Under a steel vacuum lid, this ring holds the outer edge of a rubber seal and guides the lid onto a quartz crucible. Datum: centre of its upper face, against the seal.

- Seal and lid above are 850 mm across. The seal's lip hangs 6.3 mm below the datum, out to 811 mm diameter, and must stay off the floor when the lid is set down.
- Sixteen steel spacers, 7 mm in diameter on an 835 mm circle, reach 2.5 mm below the datum. M5 button heads, 9.5 mm wide and 2.75 mm high, sit on them and hold the ring.
- Crucible: 804 to 814 mm outside, arriving up to 8 mm off centre with a side push up to 380 N. It must touch no metal.
- 15 to 80 °C. The lid is stainless steel, and the ring must stay centred on it.
- 40 a year.

Quartz will slide along this ring, so it is solid acetal, routed from sheet in one set-up on its flat back.

The bore is 820 mm and opens at 45 degrees to 835 mm, which catches the largest crucible 10.5 mm off centre. The ring is 12 mm high, so the lip hangs 5.7 mm clear of the floor. The outer lower edge is bevelled by 4.5 mm.

Warmed from 20 to 80 °C, acetal outgrows the steel by about 2.3 mm on the radius. The holes are therefore radial slots, 7.2 × 9.6 mm: they leave 2.5 mm of outward travel, while their sides keep the ring centred on the spacers. Each head overlaps its slot by 1.15 mm a side and bears on a 2.5 mm web.

The 10 mm counterbores run out into the bore. The heads lie 2.75 mm behind it when cool, but only about 0.4 mm at 80 °C, which is the tight spot.

CAD program (CadQuery, mm):

```python
"""Clamp ring, as it hangs. The origin is the middle of its underside; the datum lies 12 above."""

import cadquery as cq

RIM_D = 850
SCREW_CIRCLE, SCREW_COUNT = 835, 16
SPACER_L = 8
SEAL_EDGE_T = 5.5
CLAMP_EDGE_T = 7.5  # bevelled inward below this
CLAMP_BORE, CLAMP_T = 820, 12  # clears the largest crucible; keeps the lip off the floor
CONE = 7.5  # 45 degree lead-in, which catches the largest crucible 10.5 off centre and covers the screw heads when warm
CLAMP_HOLE, COUNTERBORE_D = 7.2, 10  # the counterbores open into the bore
HOLE_RUN = 2.4  # the holes are radial slots, so that the warm ring grows freely and stays centred
FLANGE_Z = CLAMP_T + SEAL_EDGE_T
SCREW_Z = FLANGE_Z - SPACER_L
COUNTERBORE_RUN = (SCREW_CIRCLE - CLAMP_BORE) / 2

ring = (
    cq.Workplane("XY")
    .circle(RIM_D / 2)
    .extrude(CLAMP_T)
    .faces("<Z")
    .edges()
    .chamfer(CLAMP_T - CLAMP_EDGE_T)
    .faces("<Z")
    .workplane(origin=(0, 0, 0))
    .cskHole(CLAMP_BORE, CLAMP_BORE + 2 * CONE, 90)
)
for width, run, depth in ((COUNTERBORE_D, COUNTERBORE_RUN, SCREW_Z), (CLAMP_HOLE, HOLE_RUN, CLAMP_T)):
    slots = (
        cq.Workplane("XY")
        .polarArray((SCREW_CIRCLE - run) / 2, 0, 360, SCREW_COUNT)
        .slot2D(run + width, width)
        .extrude(depth)
    )
    ring = ring.cut(slots)

result = ring
```
